- Forms the pivot of a two-roller bogie under a stacker's leg, and joins the bogie's two side plates.
- Turns a few degrees to and fro on a fixed 20 mm pin, in two bought plain bushes, 20 × 23 × 10, one at each end.
- Side plates: 8 mm steel, bored to suit this part.
- The bogie swings between two fixed faces 90 apart and must not bind.
- Rollers of 80 mm diameter stand 62 ahead of and behind the pivot's axis, which leaves 44 between them.
- Carries 8.4 kN across the pin, on dusty concrete floors.
- 600 a year.

Only a tube is needed here: a seat for the bushes inside and a place for the side plates outside. It is sawn from S355 tube of 30 mm outside diameter, which welds to the plates and leaves 7 mm to each roller.

The length is 88.6 mm, so the bogie has 0.7 mm of float at each side between the fixed faces. The side plates sit flush with its ends, so they are welded to it on their inner faces only: a bead outside would take up the float and bind. A 3 mm fillet inside still leaves 4 mm to each roller.

The bore is 23 mm, the bushes' outside diameter, and the wall is 3.5 mm. Welding shrinks a wall like this, so the tube is bought with a 4 mm wall, and its 22 mm bore is bored out and reamed to 23 H7 after the plates are on. Both bushes then sit tight and in line. A 0.5 mm chamfer at each end leads them in. They share the load over 2 × 20 × 10 mm, which is 21 MPa and suits a slow rocking motion.

The model, in CadQuery:

```python
"""Bogie sleeve. Welded through both rockers; a bush is pressed into each end"""

import cadquery as cq

LEAD_IN = 0.5
BUSH_D = 23
LEG_W = 90
BOGIE_FLOAT = 0.7
SLEEVE_D = 30
BOGIE_W = LEG_W - 2 * BOGIE_FLOAT


def make_ring(bore, outside, height):
    """A plain tube that stands on z = 0."""
    return cq.Workplane("XY").circle(outside / 2).circle(bore / 2).extrude(height)


result = (
    make_ring(BUSH_D, SLEEVE_D, BOGIE_W)
    .faces("<Z or >Z")
    .edges(cq.selectors.RadiusNthSelector(0))
    .chamfer(LEAD_IN)
)
```
